Cover for the housing of a 480 V switch that hangs overhead, indoors, IP20. It swings open for fuse changes and carries the operating handle.

Datum: x from the housing's hinge end, y from its middle, z from its open edge; mm.

- Housing: 430 × 190 outside. At x 279, z −8.5 an M5 screw enters a boss whose face is at y −97. The screw should stay in place when the cover opens.
- Hinges: barrels 8 across, at x −4.4, z −18, y ±55. Their leaves are welded to the cover's end.
- Handle bearing at (186, 0): a bronze bush with a 24 mm end, riveted in and earthed to the cover. The handle can put 15 N·m on a stop plate welded around it.
- A fixed padlock hasp, 22 × 2.7, stands at (223, −69), turned 45°, and reaches z 25.
- Earth stud: M5 at (24, 45).
- 3,000 a year.

A shallow tray of 1.52 mm DC01 steel does this: laser cut, folded, welded at the corners and powder coated. The bush's seat stays bare so that the handle is earthed.

The rim runs 2.1 mm outside the housing's walls and so just clears the 2 mm boss. It overlaps the housing without a gasket, which IP20 allows. At 14.5 mm deep, it ends 1 mm above the hinge barrels.

The cover screw sits in a slot, 6.2 mm wide, that is open at the rim's edge. Loosened, the screw lets the cover slide out from under its head.

The hasp's hole is 28 × 8.7 mm, much larger than the hasp. As the cover swings about its hinges, the hole moves about 3 mm sideways before it clears the hasp's tip.

The model, in build123d:

```python
"""Cover. Its outer face lies on z = 0 and its rim points up, so y and z run the other way than in the brief."""

from build123d import *

G16 = 1.52
G12 = 2.66
WAVE_SPRING = 2
PLAY = 0.2
LENGTH, WIDTH, DEPTH = 430, 190, 110
RELIEF = 3.8
SEAM = 0.2
RIM, RIM_GAP = 14.5, 2.1
COVER_TOP = DEPTH + G16
COVER_SIZE = (LENGTH + 2 * (RIM_GAP + G16), WIDTH + 2 * (RIM_GAP + G16))
CATCH_X, CATCH_Z, CATCH_SLOT = 279, 101.5, 6.2
STUD_HOLE = 5
COVER_STUD = (24, 45)
PIVOT_X = 186
AXLE = (PIVOT_X, 0)  # of the handle
TURN = 90
JOURNAL = 20
HUB_H = 24
HANDLE_W = 26
HASP_X = 75
HASP_W = 22
HASP_GAP = 3
HASP_Y = HANDLE_W / 2 + 2 * G12 + HASP_GAP
HUB_BUSH = (JOURNAL, (28.575, HUB_H - WAVE_SPRING), (24, G12 + G16))
ON_FLOOR = (Align.CENTER, Align.CENTER, Align.MIN)
AT_OFF = Rot(0, 0, -TURN / 2)  # the handle


def tray(length, width, depth):
    """A folded tray; the long walls overlap the end walls, and the corners are welded."""
    with BuildPart() as part:
        Box(length, width, depth, align=ON_FLOOR)
        fillet(part.edges().group_by(Axis.Z)[0], 2 * G16)
        with Locations((0, 0, G16)):
            room = Box(length - 2 * G16, width - 2 * G16, depth, align=ON_FLOOR, mode=Mode.PRIVATE)
        add(room.fillet(G16, room.edges().group_by(Axis.Z)[0]), mode=Mode.SUBTRACT)
        with GridLocations(length, width, 2, 2):
            Box(2 * RELIEF, 2 * RELIEF, 2 * RELIEF, mode=Mode.SUBTRACT)
        with GridLocations(length, width - 2 * G16 - SEAM, 2, 2):
            Box(2 * G16, SEAM, depth, align=ON_FLOOR, mode=Mode.SUBTRACT)
    return part.part


with BuildPart() as cover:
    with Locations((LENGTH / 2, 0)):
        add(tray(*COVER_SIZE, RIM))
    with BuildSketch():
        with Locations(AXLE):
            Circle((HUB_BUSH[2][0] + PLAY) / 2)
        with Locations(Pos(AXLE) * AT_OFF.inverse() * Pos(HASP_X + 1, HASP_Y)):
            RectangleRounded(HASP_W + 6, G12 + 6, 2)  # for the hasp
        with Locations((COVER_STUD[0], -COVER_STUD[1])):
            Circle(STUD_HOLE / 2)
    extrude(amount=G16, mode=Mode.SUBTRACT)
    # The slot slides out from under the loosened cover screw
    with BuildSketch(Plane.XZ.offset(-COVER_SIZE[1] / 2)):
        SlotCenterPoint((CATCH_X, RIM), (CATCH_X, COVER_TOP - CATCH_Z), CATCH_SLOT)
    extrude(amount=G16, mode=Mode.SUBTRACT)

result = cover.part
```
